Each of 20,000 table units a year holds a 135 g air pump by its motor, which is 27.5 mm across and wrapped in 2 mm foam that should be squeezed to 1.4 mm. Ribs of the case carry the lower half, and padded ribs before and behind the pump's own case stop it along the motor; this part closes the upper half and must keep the pump down whichever way up the unit is carried. Measured from the motor's axis, two bosses 5.8 mm across stand 21 mm to either side with their tops level with the axis, ready for 2.9 x 9.5 mm thread-forming screws, a circuit board with chips on its underside lies 27.9 mm above, and the pump's case is 14 mm away along the motor.

The squeezed foam sets the inside: 13.75 + 1.4 = 15.15 mm from the axis at the crown, which holds the motor down. The shoulders lie up to 15.6 mm out, so the foam there stays about 1.9 mm thick and is only lightly squeezed: as drawn, the part misses the 1.4 mm there. The inside must become a half circle of 15.15 mm radius and the outside one of 17.15 mm, which keeps the 2 mm wall. Such an inside still draws from the mould, as it has over 1 degree of draft from 0.3 mm above the feet. An arch of that shape over the motor, with a foot on each boss, does the whole job. The pump weighs only 1.3 N, so a 2 mm wall and a width of 9 mm are ample in moulded ABS. The arch tops out at 17.2 mm, clear of the board.

The feet are 2.5 mm thick and 7 mm wide, wider than the 5.5 mm screw heads, with 3.2 mm holes. A 9.5 mm screw then has 7 mm in its boss.

The mould parts along the feet and the inside of the arch, so it needs no slide. For that the arch narrows by 1 degree a side toward its crown, and its inside opens slightly toward the feet.

The model, in build123d:

```python
"""Motor clamp. X runs along the motor's axis, and the feet stand on z = 0. The values and branches for "valve" belong to another clamp and are not used here."""

import math
from build123d import *

DRAFT = 1
WALL = 2
BOTTOM_Z = 2.5
FLOOR_Z = BOTTOM_Z + WALL
CLEAR = 3.2
SEAT_R = 15.15
CLAMP_W, CLAMP_SPAN, CLAMP_FOOT = 9, 42, 2.5
VALVE_HEAD = 8
VALVE_L = 13
VALVE_W = 15
VALVE_H = 14
VALVE_END = VALVE_HEAD / 2 + VALVE_L
BRIDGE_X = 12.5
BRIDGE_SPAN = 27
PAD_SQUEEZED = 1.4


def contour(corners):
    """A face through corners (x, y), or (x, y, radius) where one is rounded."""
    spots, ends, edges = [Vector(*c[:2]) for c in corners], [], []
    for k, (here, corner) in enumerate(zip(spots, corners)):
        back, on = (spots[k - 1] - here).normalized(), (spots[(k + 1) % len(spots)] - here).normalized()
        if len(corner) < 3 or not corner[2]:
            ends.append((here, None, here))
            continue
        half, r = math.radians(back.get_angle(on)) / 2, corner[2]
        ends.append((here + back * (r / math.tan(half)), here + (back + on).normalized() * (r / math.sin(half) - r), here + on * (r / math.tan(half))))
    for before, (start, middle, end) in zip(ends[-1:] + ends, ends):
        if (start - before[2]).length > 1e-6:
            edges.append(Edge.make_line(before[2], start))
        if middle is not None:
            edges.append(Edge.make_three_point_arc(start, middle, end))
    face = Face(Wire(edges))
    return face if face.normal_at().Z > 0 else -face


def oblong(x0, x1, y0, y1, r=0):
    return [(x0, y0, r), (x1, y0, r), (x1, y1, r), (x0, y1, r)]


def rib(x0, x1, y0, y1, top, foot=FLOOR_Z - 0.5):
    """A drafted rib, given at its free edge."""
    grow = abs(top - foot) * math.tan(math.radians(DRAFT * 0.6))
    return Solid.make_loft([Pos(0, 0, z) * contour(oblong(x0 - g, x1 + g, y0 - g, y1 + g)).outer_wire() for z, g in ((foot, grow), (top, 0))], ruled=True)


def clamp_room(half, high, radius):
    return contour([(-half - 0.4, -1), (half + 0.4, -1), (half, high, radius), (-half, high, radius)])


CLAMPS = {"motor": (CLAMP_SPAN, SEAT_R, SEAT_R, SEAT_R - 0.5), "valve": (BRIDGE_SPAN, VALVE_W / 2 + 0.15, VALVE_H + PAD_SQUEEZED, 0.6)}  # between the screws; half width, height and corner of the room inside
name = "motor"

span, half, high, radius = CLAMPS[name]
open_end, room_end = -CLAMP_W / 2, VALVE_END + 0.2 - BRIDGE_X if name == "valve" else CLAMP_W
far_end = room_end + WALL if name == "valve" else CLAMP_W / 2
with BuildPart() as clamp:
    with BuildSketch():
        SlotOverall(span + CLAMP_W - 2, CLAMP_W - 2, rotation=90)
        with GridLocations(0, span, 1, 2):
            Circle(CLEAR / 2, mode=Mode.SUBTRACT)
    extrude(amount=CLAMP_FOOT)
    with BuildPart(mode=Mode.PRIVATE) as arch:
        extrude(Plane.YZ * clamp_room(half + WALL, high + WALL, radius + WALL), CLAMP_W, both=True)
        extrude(contour(oblong(open_end, far_end, -span, span)), high + 2 * WALL, taper=DRAFT, mode=Mode.INTERSECT)
    add(arch.part)
    with BuildPart(mode=Mode.PRIVATE) as room:
        extrude(Plane.YZ * clamp_room(half, high, radius), CLAMP_W, both=True)
        add(rib(-2 * CLAMP_W, room_end, -span, span, high + 1, -1), mode=Mode.INTERSECT)
    add(room.part, mode=Mode.SUBTRACT)

result = clamp.part
```
